In a robot's wheel hub, two 30210 taper roller bearings sit back to back on a rotating axle. Something has to keep their inner rings the right distance apart while the axle nut clamps everything with about 20 kN.

Measured from the hub's outer end, the facing sides of the inner rings lie at 32 and 85. The bearing seats on the axle are 50.015 in diameter, and the part must pass over one of them. Between the seats the axle is 49.4. Each ring's small face runs from the 50 bore out to about 59; the rollers and cages begin beyond that. The housing's bore around this space is 80.

Bearing play must be right without adjusting the nut, and housings vary by some hundredths. The space is greased and sealed. Quantity: 80 a year.

The part sets the bearing play, so its length matters most. Its nominal length is 85 - 32 = 53. One face is ground to suit the measured hub, and the nut can then be pulled up solid. But grinding only shortens, and the width tolerances of the two bearings can ask for some tenths more than 53. A blank of 53 would then be too short, and the nut would squeeze the bearings by those tenths. So I have the blank turned to 54. Once the hub is measured, that face is turned back close to the length it needs, chamfered and ground. The model shows the finished part at its nominal 53, as it lies between the rings.

A plain sleeve does this. I turn it from C45 tube, which machines well. It needs no coating in grease, and a coat would only disturb the length.

The 50.1 bore slides over the 50.015 seat with 0.085 of play. An outside diameter of 58 stays within the ring's small face, clear of cages and rollers. Chamfers of 1 outside and 0.5 inside keep burrs off the ground faces.

The remaining contact ring runs from 51.1 to 56 in diameter, about 410 mm². Under 20 kN it carries 49 MPa, far below what C45 yields at, so the length stays put.

The model, in FreeCAD:

```python
"""Cone spacer."""

import FreeCAD as App
import Part
from FreeCAD import Vector

HUB_L = 117
HUB_BEARING = (50, 90, 21.75, 20, 17, 20)  # 30210
HUB_CONES = (12, HUB_L - 12)
CONE_SPACER = (58, HUB_CONES[1] - HUB_CONES[0] - 2 * HUB_BEARING[3])


def chamfer_rims(shape, diameter, edge):
    """Chamfers the circular edges of the given diameter."""
    rims = [e for e in shape.Edges
            if isinstance(e.Curve, Part.Circle) and abs(e.Curve.Radius - diameter / 2) < 1e-4]
    return shape.makeChamfer(edge, rims)


def shaft_sleeve(shaft, outside, length):
    bore = shaft + 0.1
    spacer = Part.makeCylinder(outside / 2, length).cut(Part.makeCylinder(bore / 2, length))
    spacer = chamfer_rims(spacer, outside, 1)
    return chamfer_rims(spacer, bore, 0.5)


def make_cone_spacer():
    """Ground to the length that sets its hub's bearings, so that the nut clamps the inner rings solid.
    The blank is turned to 54, then faced and chamfered before it is ground.
    Drawn at its nominal length; z = 0 lies 32 from the hub's outer end."""
    return shaft_sleeve(HUB_BEARING[0], *CONE_SPACER)


result = make_cone_spacer()
Part.show(result)
```
